Upright plate between the base and the table of a carriage, guiding it along a bridge by air. Datum: middle of its lower inner edge; x along the bridge, y away from it, z up.

The bridge's flank is at y 0, from z 3 to 80, with a 10 µm film. Lapped shoulders on base (z 0) and table (z 83) hold the plate's inner face at y 0. Both end at x ±125, y 36.

The base has M5 threads at x 0, ±117, y 29, and air ports at x ±64, ±106, y 14, 5.5 bar. The table is put on later, with M6 screws from above at x 0, ±117, y 29. Dowels, 8 mm, stand 10 mm into the plate from both at x ±60, y 28; they must not fight the shoulders.

Orifices are bought, 3 × 3, bore 0.1. The bridge pushes with up to 330 N as its motors speed it up or brake it, and with some 5.6 kN if a runaway ends on its bumpers. It also tries to twist the carriage. One per stage, 40 a year.

To resist twist, the film should act far from the middle. The inner face therefore has two pads, 80 mm long, at the ends, and is relieved by 0.5 mm between them. Each pad has four orifices, at z 20 and 62.

The plate is milled from 6061-T6, 250 × 36 × 83 mm, hard anodised and lapped on the pads. Four air risers are drilled from below straight over the base's ports, and stop short of the top, so they need no plugs. The orifices' feed holes meet them.

Screws into the base need heads within reach. Three windows in the outer face, 34 mm high, let an M5 × 20 in over a 10 mm sill. The M6 threads for the table stand right above, and their core holes run on into the windows, so a long key tightens the lower screws from above.

The dowel holes are 8.3 mm and are filled with epoxy while the plate is clamped to its shoulders. The shoulders alone then set the film.

In a runaway the bridge pushes the plate off its shoulders with 5.6 kN. Both pads would give 2 × 80 × 77 × 0.55 = 6.8 kN at full supply pressure, but a film averages well under that, so the pads touch the bridge and must be checked afterwards. The dowels hold the plate: if two of them took it all, the epoxy would bear 5600 / (2 × 8 × 10) = 35 MPa, about half of what a structural epoxy stands.

The model, in CadQuery:

```python
"""Front plate."""

import cadquery as cq

BOTH = (-1, 1)
PITCH = {3: 0.5, 4: 0.7, 5: 0.8, 6: 1, 8: 1.25, 10: 1.5, 12: 1.75}
CLEARANCE = {3: 3.4, 4: 4.5, 5: 5.5, 6: 6.6, 10: 11}
RELIEF = 0.5  # depth of the relief between the pads
GALLERY_D = 4.2
RESTRICTOR_L = 3
RESTRICTOR_SEAT_D = 3.05
RESTRICTOR_SUNK = 0.1
FEED_D = 2.5
BRIDGE_W = 196
TABLE_W = 250
TABLE_D = 268
TABLE_H = 128
TABLE_T = 23
PUCK_T = 22
CARRIAGE_CORNER = 1
SIDE_T = (TABLE_D - BRIDGE_W) / 2
TABLE_LOW_H = TABLE_H - TABLE_T
SIDE_HIGH = TABLE_LOW_H - PUCK_T
SIDE_SCREWS = (-117, 0, 117)
SIDE_SCREW_Y = 127
WINDOW_W, WINDOW_DEPTH, WINDOW_SILL, WINDOW_HIGH, WINDOW_R = 16, 15, 10, 34, 2.5
PLATE_DOWEL_L = 20
PLATE_DOWEL_X = 60
PLATE_DOWEL_Y = 126
PLATE_SOCKET_D = 8.3  # the dowels' holes are reamed in base and table; in this plate the dowels are bedded in epoxy, so that they don't fight the shoulders
PUCK_CROSS_Y = 112
SIDE_PAD_L, SIDE_JET_X, SIDE_JET_H = 80, 21, (42, 84)  # four jets to a pad, which then carries the twist when a shock absorber stops the carriage
RISER_XS = [i * (TABLE_W - SIDE_PAD_L) / 2 + k * SIDE_JET_X for i in BOTH for k in BOTH]
CARRIAGE_AIR_H = 94
SIDE_RISER_Y = PUCK_CROSS_Y - BRIDGE_W / 2
SIDE_JETS = [(x, h - PUCK_T) for x in RISER_XS for h in SIDE_JET_H]
SIDE_RISERS = [(x, SIDE_RISER_Y) for x in RISER_XS]


def drills(plane, points, d, depth):
    """The room of equal holes from a workplane, along its normal or, with a negative depth, against it."""
    return plane.pushPoints(points).circle(d / 2).extrude(depth)


bottom = cq.Workplane("XY")
top = cq.Workplane("XY", origin=(0, 0, SIDE_HIGH))
front = cq.Workplane("XZ")

plate = (
    cq.Workplane("XY")
    .box(TABLE_W, SIDE_T, SIDE_HIGH, centered=(True, False, False))
    .edges("|Z and >Y")
    .chamfer(CARRIAGE_CORNER)
)
plate = plate.cut(
    cq.Workplane("XY").box(TABLE_W - 2 * SIDE_PAD_L, RELIEF, SIDE_HIGH, centered=(True, False, False))
)

# screw windows, the outer two open at the corners
windows = (
    cq.Workplane("XZ", origin=(0, SIDE_T, WINDOW_SILL + WINDOW_HIGH / 2))
    .rect(WINDOW_W, WINDOW_HIGH)
    .pushPoints([(i * TABLE_W / 2, 0) for i in BOTH])
    .rect(2 * WINDOW_W, WINDOW_HIGH)
    .extrude(WINDOW_DEPTH)
    .edges("|Y")
    .fillet(WINDOW_R)
)
plate = plate.cut(windows)

screws = [(x, SIDE_SCREW_Y - BRIDGE_W / 2) for x in SIDE_SCREWS]
plate = plate.cut(drills(bottom, screws, CLEARANCE[5], WINDOW_SILL))
# The core holes of the table's threads run on into the windows, and let a long key down to the screws there
plate = plate.cut(drills(top, screws, 6, -15))
plate = plate.cut(drills(top, screws, 6 - PITCH[6], -(SIDE_HIGH - WINDOW_SILL - WINDOW_HIGH)))

dowels = [(i * PLATE_DOWEL_X, PLATE_DOWEL_Y - BRIDGE_W / 2) for i in BOTH]
plate = plate.cut(drills(bottom, dowels, PLATE_SOCKET_D, PLATE_DOWEL_L / 2 + 1))
plate = plate.cut(drills(top, dowels, PLATE_SOCKET_D, -PLATE_DOWEL_L / 2))

plate = plate.cut(drills(bottom, SIDE_RISERS, GALLERY_D, CARRIAGE_AIR_H - PUCK_T + 3))
plate = plate.cut(drills(front, SIDE_JETS, RESTRICTOR_SEAT_D, -(RESTRICTOR_L + RESTRICTOR_SUNK)))
plate = plate.cut(drills(front, SIDE_JETS, FEED_D, -SIDE_RISER_Y))

result = plate
```
